A sock and a footshell are pulled over the forefoot of this prosthetic foot, and they catch on a screw head there. Cover the head on the inner half.

The screw's centre is the datum, 12 mm from the leaf's centre line. Its washer is 15 mm across, and the head, 9.5 mm across, rises about 3.2 mm over the leaf. This half of the leaf reaches from 1 mm to 25 mm off the centre line. Its top is hollow, with a radius of 145 mm along the foot, and climbs about 10° to the rear at the screw. The other half moves up and down beside it and has its own cover, so nothing may cross the slit.

There is 6 mm of room above the leaf. The cover carries no load but gets rubbed, and wet. It stays on for the foot's life. 2,000 a year.

Fabric has to slide over it, so the cap is a low hill: about 5 mm high, with slopes to the front, rear and outer side, corners rounded to 3.8 mm and the top edge to 2 mm. Only the side along the slit is steep. It keeps to its own side of the slit, so the halves pass each other freely.

PC-ABS is tough enough for rubbing, takes adhesive well and is injection moulded. The shell is 1.3 mm thick at the top and along the slit, and open below, which leaves about 0.6 mm over the screw head. Measured square to their faces, the slopes thicken from about 1.1 mm at the foot to 1.8 mm near the top. All its sides lean inward toward the top, even the steep one by 1.6°, so it leaves the mould without slides.

The lower edge is cut to the leaf's hollow curve. It therefore sits down all round, with no gap to catch the sock, and gives the adhesive an even line.

CAD program (FreeCAD, mm):

```python
"""Inner cap.

The origin is level with the leaf's top, on its centre line; the screw's centre is at x = 1, y = 12.
x points to the rear, y to the inner side, and z leans 4 degrees from the foot's vertical toward the toes.
"""

import math
import FreeCAD as App
import Part
from FreeCAD import Vector

CLAMP_X = 19
UPPER_T, SPACER_T, LOWER_T = 5, 1, 6
SPACER_X = CLAMP_X + UPPER_T
LOWER_X = SPACER_X + SPACER_T
BACK_X = LOWER_X + LOWER_T
TOOL_TOP_Z = 144  # the cured blank before trimming
UPPER_TOP = [(CLAMP_X, TOOL_TOP_Z, 0), (CLAMP_X, 80.6, 60), (28, 52, 20), (-29.5, 30.4, 500), (-95, 15, 145), (-128, 16.7, 0)]
LOWER_UNDER = [(BACK_X, TOOL_TOP_Z, 0), (BACK_X, 82.6, 40), (44.5, 46, 31), (-25, 19.6, 450), (-94.5, 6.5, 140), (-136, 8.3, 0)]
CAP_X, CAP_Z, CAP_LEAN, CAP_H = -85, 17.8, 4, 5.1
CAP_CORNER_R, CAP_EDGE_R = 3.8, 2
CAP_WALL, CAP_SINK = 1.3, 2
CAP_FOOT = [(-14.5, 1), (-14, 12.5), (-6.5, 24.5), (6.5, 24.5), (14, 14.5), (14.5, 1)]
CAP_CROWN = [(-5.5, 1.2), (-5.5, 11), (-2.5, 18), (5, 18), (9, 12), (9.5, 1.2)]
WIDE = 100


def corner_arc(before, corner, after, radius, inset=0):
    """The tangent arc in a corner whose two sides are first moved inward by inset."""
    come, go = (corner - before).normalize(), (after - corner).normalize()
    half = come.getAngle(go) / 2
    inward = (go - come).normalize()
    corner = corner + inward * (inset / math.cos(half))
    reach = radius * math.tan(half)
    middle = corner + inward * (radius / math.cos(half) - radius)
    return Part.Arc(corner - come * reach, middle, corner + go * reach)


def face_line(corners):
    """A line of straights and tangent arcs through corners (x, z, radius)."""
    points, edges = [Vector(x, -WIDE / 2, z) for x, z, _ in corners], []
    here = points[0]
    for before, corner, after, (*_, radius) in zip(points, points[1:], points[2:], corners[1:]):
        arc = corner_arc(before, corner, after, radius)
        edges += [Part.makeLine(here, arc.StartPoint), arc.toShape()]
        here = arc.EndPoint
    edges.append(Part.makeLine(here, points[-1]))
    return edges


def between(first, second):
    """The area between two faces of leaves, seen from the side."""
    start, end = [Part.makeLine(Vector(a[0], -WIDE / 2, a[1]), Vector(b[0], -WIDE / 2, b[1]))
                  for a, b in ((first[0], second[0]), (first[-1], second[-1]))]
    return Part.Face(Part.Wire([*face_line(first), end, *reversed(face_line(second)), start]))


def band(first, second):
    """The full-width solid between two faces of leaves."""
    return between(first, second).extrude(Vector(0, WIDE, 0))


def leaning(x, y, z, lean):
    """A place whose z axis leans toward the toes."""
    return App.Placement(Vector(x, y, z), App.Rotation(Vector(0, 1, 0), -lean))


CAP_PLACE = leaning(CAP_X, 0, CAP_Z, CAP_LEAN)


def cap_section(corners, z, inset):
    """A closed outline with rounded corners, moved inward by inset."""
    points = [Vector(x, y, z) for x, y in corners]
    arcs = [corner_arc(before, corner, after, CAP_CORNER_R - inset, inset)
            for before, corner, after in zip(points[-1:] + points[:-1], points, points[1:] + points[:1])]
    edges = []
    for arc, following in zip(arcs, arcs[1:] + arcs[:1]):
        edges += [arc.toShape(), Part.makeLine(arc.EndPoint, following.StartPoint)]
    return Part.Wire(edges)


def cap_body(inset):
    sections = [cap_section(corners, z, inset)
                for corners, z in ((CAP_FOOT, -CAP_SINK), (CAP_CROWN, CAP_H - inset))]
    body = Part.makeLoft(sections, True, True)
    top = max(body.Faces, key=lambda face: face.CenterOfMass.z)
    return body.makeFillet(CAP_EDGE_R - inset, top.Edges)


def make_inner_cap():
    cap = cap_body(0).cut(cap_body(CAP_WALL))
    return cap.cut(band(UPPER_TOP, LOWER_UNDER).transformed(CAP_PLACE.inverse().toMatrix()))


result = make_inner_cap()
Part.show(result)
```
